Nose cone for a small ducted fan, 80 a year. It smooths the air into the rotor hub, and it is where we put balancing weight, so leave room inside for a little epoxy.

Measured from the top face of the hub (z = 0):

- The hub is 25 mm across with a round recess, 22 mm wide and 4 deep.
- In the recess stands a nut, 11.5 mm across corners, up to z = 2.8. A 6 mm stem goes on to z = 6 and has an M3 thread in its end.
- The cone is held by one M3 x 12 button head screw, head 5.7 mm across, which needs at least 5 mm of thread.

The fan runs at 33,000 rpm outdoors. The cone hangs at the far end of the motor's shaft, so every gram counts, and it must go back on centre each time it is removed.

At 33,000 rpm the cone has to be centred and light. A spigot of 21.97 mm, 3.5 long, fits the 22 mm recess with 0.03 mm of play and stops short of its floor, so the cone seats on the hub's face.

I turn it from 6061 bar, spigot and hollow first, then the nose with the piece held by its spigot. That keeps outside and spigot on one axis. It is anodised for outdoor use.

The outside curves from the hub's 25 mm to a 6 mm tip, just wide enough for the screw's head, at a height of 12.5. With that height the M3 x 12 has 5.5 mm of thread in the stem.

The inside is a 20 mm bore that closes in a cone to 8 mm. It clears nut and stem, leaves about 1.3 mm of wall halfway up and 2.5 under the screw, and gives the epoxy its room.

The part in OpenSCAD (millimetres):

```openscad
// Spinner. A thin cone, whose room takes the balancing weight; z = 0 is the face that sits on the rotor's hub.

$fn = 96;

M3_CLEAR = 3.4;
LEAD_IN = 0.5;
HUB_D = 25;
HUB_RECESS = 22;
HUB_PLAY = 0.03;
SPINNER_H = 12.5;
SPINNER_TIP_D = 6;
SPINNER_MID_R = 8.7;
SPIGOT_D = HUB_RECESS - HUB_PLAY;
SPIGOT_L = 3.5;
SPINNER_ROOM = [[20, 2.5], [8, 10]];  // diameter and height at each end of the hollow cone

wide = SPINNER_ROOM[0][0];
wide_h = SPINNER_ROOM[0][1];
narrow = SPINNER_ROOM[1][0];
narrow_h = SPINNER_ROOM[1][1];

// centre of the circle through three points
function arc_centre(a, b, c) =
    let (u = b - a, v = c - a, uu = u * u, vv = v * v)
    a + [v.y * uu - u.y * vv, u.x * vv - v.x * uu] / (2 * cross(u, v));

// points of the arc from a through b to c
function arc_through(a, b, c, steps = 24) =
    let (
        m = arc_centre(a, b, c),
        r = norm(a - m),
        from = atan2(a.y - m.y, a.x - m.x),
        to = atan2(c.y - m.y, c.x - m.x)
    )
    [
        a,
        for (i = [1 : steps - 1])
            let (t = from + (to - from) * i / steps)
            m + r * [cos(t), sin(t)],
        c
    ];

module spinner() {
    rotate_extrude()
        polygon(concat(
            arc_through([HUB_D / 2, 0], [SPINNER_MID_R, SPINNER_H / 2], [SPINNER_TIP_D / 2, SPINNER_H]),
            [
                [M3_CLEAR / 2, SPINNER_H],
                [M3_CLEAR / 2, narrow_h],
                [narrow / 2, narrow_h],
                [wide / 2, wide_h],
                [wide / 2, -SPIGOT_L],
                [SPIGOT_D / 2 - LEAD_IN, -SPIGOT_L],
                [SPIGOT_D / 2, LEAD_IN - SPIGOT_L],
                [SPIGOT_D / 2, 0]
            ]
        ));
}

spinner();
```
